A robot's forearm rolls 200° either way. The cables must lie still along its axis, then come out sideways into a loop that takes up the turn. We need the still part that guides them. Distances are from its rear end.

- Cable bundle: about 15 mm thick, entering from behind.
- Rear support: a flat steel tongue, 10 mm wide, lies along the first 20 mm, with its face 12.5 mm from the axis.
- Bush: a plastic bore of 25.5 mm turns round the part from 75 to 125 mm.
- Exit: sideways, between 184 and 234 mm.
- Tie: the bundle is then tied to the outside at 251 mm.
- Loop: it rolls round the part from 231 to 281 mm, and must not fall into the middle.
- Cable drag: about 10 N at the tie.

No edge may cut the wires. Each arm takes one; 1,500 a year.

Precision steel tube of 25 × 2 mm is already the part's section. It runs in the 25.5 mm bush with 0.25 mm to spare all round, and its 21 mm bore passes the 15 mm bundle loosely. S235 also welds to the steel tongue, which stops it from turning.

The tube is sawn to 292 mm, so that it reaches past the loop and keeps it out of the middle.

For the exit, half the tube's round is milled away over 50 mm. The bundle can then leave in an easy bend instead of through a tight hole. The remaining half shell has a section modulus of about 126 mm³. The 10 N drag, 67 mm from the window's rear edge, makes 0.67 N m and only 5 MPa.

Two 4.5 mm holes, 14 mm apart along the tube and centred at 251 mm, take the cable tie. All edges are rounded by tumbling. Zinc plating follows the welding.

The part in OpenSCAD (millimetres):

```openscad
// J4 guide tube; its rear end is on z = 0. Welded to the steel tongue; the plastic bore is its bush.

$fn = 96;

GUIDE_D = 25;
GUIDE_WALL = 2;
GUIDE_L = 292;
GUIDE_WINDOW = [184, 234];
TUBE_TIES = [100, 251, 14];  // a pair of holes: how far round from the window, where along the tube, and how far apart
TIE_HOLE = 4.5;

eps = 1;

module disc(d, z0, z1, bore) {
    difference() {
        translate([0, 0, z0]) cylinder(d = d, h = z1 - z0);
        translate([0, 0, z0 - eps]) cylinder(d = bore, h = z1 - z0 + 2 * eps);
    }
}

// The holes in the tube's wall for a cable tie.
module tube_holes() {
    turn = TUBE_TIES[0];
    at = TUBE_TIES[1];
    pitch = TUBE_TIES[2];
    for (side = [-1, 1])
        rotate([0, 0, turn])
            translate([0, 0, at + side * pitch / 2])
                rotate([0, 90, 0])
                    cylinder(d = TIE_HOLE, h = GUIDE_D / 2 + eps);
}

difference() {
    disc(GUIDE_D, 0, GUIDE_L, GUIDE_D - 2 * GUIDE_WALL);
    translate([0, -GUIDE_D, GUIDE_WINDOW[0]])
        cube([GUIDE_D, 2 * GUIDE_D, GUIDE_WINDOW[1] - GUIDE_WINDOW[0]]);
    tube_holes();
}
```
